A smoked window on the side of an uncrewed boat needs a seal between its flat pane and the 4 mm formed plastic skin. From the window's centre, the pane measures 276 × 128 mm, its corners cut off by 26 mm and the points that this leaves rounded to a radius of 16 mm. Behind it the skin has three round openings of 57 mm at x −66, 0 and 66. Six M5 screws pass through at (±53, ±52) and (±122, 0) and close the joint to 2 mm. The skin is not perfectly flat and gives a little between screws. Spray, sun and the occasional dunking when the boat rolls over are to be expected. One window per boat, 12 boats a year.

The screws are up to 106 mm apart on a thin skin, so the seal has to follow small hollows without much force. Solid rubber would push the skin away between screws. Closed-cell EPDM foam gives way easily and still passes no water.

The sheet is 3 mm thick and is squeezed to 2 mm. That third is the reserve: where the skin falls back by half a millimetre, the foam is still compressed.

The outside follows the pane, so no edge shows. The middle is one opening of 216 × 80 mm with 14 mm corners. It stays at least 11 mm from the three round openings, so the foam keeps clear of them. That leaves a band 24 mm wide along the sides and 30 mm at the ends, with at least 9 mm of foam between each 5.5 mm screw hole and the opening. It is cut flat from sheet.

CAD program (OpenSCAD, mm):

```openscad
// Window gasket.

$fn = 96;

window = [276, 128];
window_corner = 26;
window_fillet = 16;
window_step = [216, 80];
window_step_r = 14;
window_gasket_t = 3;
window_screws = [[-53, -52], [53, -52], [-53, 52], [53, 52], [-122, 0], [122, 0]];
window_screw_r = 2.75;

module chamfered_rectangle(size, c) {
    hull() {
        square([size.x - 2 * c, size.y], center = true);
        square([size.x, size.y - 2 * c], center = true);
    }
}

module rounded_rectangle(size, r) {
    offset(r = r)
        square([size.x - 2 * r, size.y - 2 * r], center = true);
}

module window_blank() {
    difference() {
        offset(r = window_fillet)
            offset(delta = -window_fillet)
                chamfered_rectangle(window, window_corner);
        for (p = window_screws)
            translate(p)
                circle(r = window_screw_r);
    }
}

module gasket() {
    linear_extrude(height = window_gasket_t)
        difference() {
            window_blank();
            rounded_rectangle(window_step, window_step_r);
        }
}

gasket();
```
